Inside the leading edge of a cargo aeroplane's wing, behind each motor, something solid must take the motor mount's two M4 bolts and pass the load into the wing. Thrust is 25 N forward and motor torque peaks at 1 N m.

Use the motor's centreline, the leading edge and the wing's underside as datums. Two ribs stand with their inner faces 30 mm each side of centre. The mount's rear face is 30 mm back. Its two flat tongues run on to 63 mm and clamp your part between them, at heights of 0 and 35 mm. The bolts go through upright, 12 mm each side of centre and 48 mm back. The main spar is a 30 mm tube centred 105 mm back, 21.5 mm high. From 64 mm back the wing's roof is at least 36 mm high. Keep it light; we need 60 a year.

Two bolts clamp through 35 mm, so the part has to resist crushing as well as hold thrust. A block of spruce does both at little weight. It is sawn from a batten and drilled; nothing in it needs a shaped face.

It fills the 60 mm between the ribs and is glued to both. From the mount's face it runs back to 89.9 mm, 0.1 mm short of the spar. A knock on the motor from ahead therefore goes straight into the tube. The 35 mm height matches the tongues and still passes under the roof.

The grain runs along the chord, because wood bears a bolt best along its grain and thrust pulls that way. The holes are 4.5 mm, with 18 mm of wood ahead of their centres.

Behind the bolts the block only joins ribs and spar, so two 22 mm bores lighten it. They take out about a fifth of the wood and leave at least 5 mm on every side.

CAD program (CadQuery, mm):

```python
"""Motor block."""

import cadquery as cq

RIGHT, LEFT = -1, 1
SIDES = (RIGHT, LEFT)
GLUE = 0.1  # gap for the glue
SPAR_Y = 105
CENTRE_SPAR = (30, 27)
MOUNT_W = 60
MOUNT_Y = (2, 30)
BLOCK_H = 35
BLOCK_END = SPAR_Y - CENTRE_SPAR[0] / 2 - GLUE
MOUNT_BOLT_X = 12
MOUNT_BOLT_Y = 48
MOUNT_HOLE = 4.5

MOUNT_BOLTS = [(side * MOUNT_BOLT_X, MOUNT_BOLT_Y) for side in SIDES]
BLOCK_BORE, BLOCK_BORES = 22, [(side * 14, 73) for side in SIDES]  # for lightness

block = (
    cq.Workplane("XY")
    .moveTo(-MOUNT_W / 2, MOUNT_Y[1])
    .lineTo(MOUNT_W / 2, MOUNT_Y[1])
    .lineTo(MOUNT_W / 2, BLOCK_END)
    .lineTo(-MOUNT_W / 2, BLOCK_END)
    .close()
    .pushPoints(MOUNT_BOLTS)
    .circle(MOUNT_HOLE / 2)
    .pushPoints(BLOCK_BORES)
    .circle(BLOCK_BORE / 2)
    .extrude(BLOCK_H)
)

result = block
```
